A buoy's deck joins a ring float, a lift-out housing and two mooring points. Datum: centre of the top face, angles from the mooring line; mm.

- Float below: 600 outside, 364 inside, flat crown at radius 226 to 256. Cable ties 7.6 wide go round it.
- Housing: 264 across, drops in from above and hangs by a flange of 310.
- Under that flange, twelve screw heads, 10 across and 6 high, at radius 145, every 30° from 0°.
- Four M6 tee nuts from below, barrel 9, at radius 170, at 45° to the mooring line and every 90°.
- At 0° and 180°, radius 226: a steel backing plate 44 (radial) × 50 × 1.5, with two weld nuts 26 apart radially. Barrels 6.5 × 4.8 point up; bases 1 thick lie under the plate. Nothing may touch the float.
- Mooring snatch 150 N outward.
- River water and sun; 12 a year.

HDPE sheet takes up no water and routs cleanly, so I cut the deck from 6 mm sheet in one set-up, underside up. That thickness just hides the 6 mm screw heads, which lie in 13 mm holes. The sheet must be a UV-stabilised grade, as plain HDPE turns brittle in the sun.

The disc is 510 mm across, so its rim rests on the float's crown. The 265.5 mm opening leaves 0.75 mm round the housing and pilots it.

Each backing plate lies in a pocket 2.6 mm deep: 1.5 of plate and 1 of nut base, which leaves 0.1 mm to the float. Above it 3.4 mm of deck remains. With the plate that makes 4.9 mm against a 4.8 mm nut barrel, so a screw squeezes the plastic 0.1 mm and then bottoms on steel. The barrels stand in 7.5 mm holes. Stock sheet can be 0.3 mm off its nominal thickness, and a thin one would lose the squeeze or the gap to the float. So I pick a sheet no thinner than 6 mm and set the pocket's depth from the router's bed, to leave the 3.4 mm. In a thicker sheet I also sink the tee nuts' 19 mm flanges, to leave 6 mm above them, or their bolts would not bottom on the barrels.

Ten slots of 28 × 16 mm lie at radius 188; four of them take the ties. Their 3.5 mm corners and the pocket's 4.2 mm ones suit a 6 mm cutter.

The part in FreeCAD (millimetres):

```python
"""Deck."""

import FreeCAD as App
import Part
from FreeCAD import Vector

NIP = 0.1  # a screw through the deck squeezes the plastic so far, and then bottoms on its nut's steel barrel
DECK_D, DECK_TURN = 510, 285
DECK_T = 6
SLOT_L, SLOT_W, SLOT_ROUND, SLOT_AT = 28, 16, 3.5, 188
SLOT_ANGLES = [half + a for half in (0, 180) for a in (-70, -30, 0, 30, 70)]
SHACKLE_AT = 226
STRAP_PITCH = 26
BACKING_L, BACKING_W, BACKING_T, BACKING_ROUND, BACKING_PLAY = 44, 50, 1.5, 4, 0.2
WELD_NUT_L = 4.8
WELD_NUT_HOLE = 7.5
BACKING_Z = -NIP - WELD_NUT_L
BACKING_DEPTH = DECK_T + BACKING_Z + BACKING_T  # its pocket keeps plate, nuts and screw tips off the ring
HOUSING_R = 132
OPENING_R = HOUSING_R + 0.75
BOLT_AT, BOLT_COUNT, BOLT_START = 145, 12, 15
HEAD_HOLE_D = 13  # the lid's screws go in from below, and their heads lie in holes of the deck
CLAMP_ANGLES = [45, 135, 225, 315]
CLAMP_BOLT_AT = 170
TEE_D = 9


def around(radius, angles, z=0):
    """Upright places on a circle, each with its X outward."""
    return [
        App.Placement(Vector(0, 0, 0), App.Rotation(Vector(0, 0, 1), a))
        * App.Placement(Vector(radius, 0, z), App.Rotation())
        for a in angles
    ]


def rounded_box(length, width, height, radius):
    """A box centred on Z, standing on z = 0, with its upright edges rounded."""
    box = Part.makeBox(length, width, height, Vector(-length / 2, -width / 2, 0))
    upright = [e for e in box.Edges if abs(e.CenterOfMass.z - height / 2) < 1e-6]
    return box.makeFillet(radius, upright)


def placed(shape, places):
    """A copy of the shape at each place."""
    return [shape.transformed(p.toMatrix()) for p in places]


BOLT_STEP = 360 / BOLT_COUNT
BOLT_ANGLES = [BOLT_START + k * BOLT_STEP for k in range(BOLT_COUNT)]

deck = Part.makeCylinder(DECK_D / 2, DECK_T, Vector(0, 0, -DECK_T))
deck = deck.cut(Part.makeCylinder(OPENING_R, DECK_T + 2, Vector(0, 0, -DECK_T - 1)))

slot = rounded_box(SLOT_W, SLOT_L, DECK_T + 2, SLOT_ROUND)
deck = deck.cut(placed(slot, around(SLOT_AT, SLOT_ANGLES, -DECK_T - 1)))

pocket = rounded_box(
    BACKING_L + 2 * BACKING_PLAY, BACKING_W + 2 * BACKING_PLAY, BACKING_DEPTH, BACKING_ROUND + BACKING_PLAY
)
deck = deck.cut(placed(pocket, around(SHACKLE_AT, (0, 180), -DECK_T)))

tee_hole = Part.makeCylinder(TEE_D / 2, DECK_T + 2)
holes = placed(tee_hole, around(CLAMP_BOLT_AT, CLAMP_ANGLES, -DECK_T - 1))
head_hole = Part.makeCylinder(HEAD_HOLE_D / 2, DECK_T + 2)
holes += placed(head_hole, around(BOLT_AT, [a - DECK_TURN for a in BOLT_ANGLES], -DECK_T - 1))
for x in (-STRAP_PITCH / 2, STRAP_PITCH / 2):
    nut_hole = Part.makeCylinder(WELD_NUT_HOLE / 2, DECK_T + 2, Vector(x, 0, 0))
    holes += placed(nut_hole, around(SHACKLE_AT, (0, 180), -DECK_T - 1))
deck = deck.cut(holes)

result = deck
Part.show(result)
```
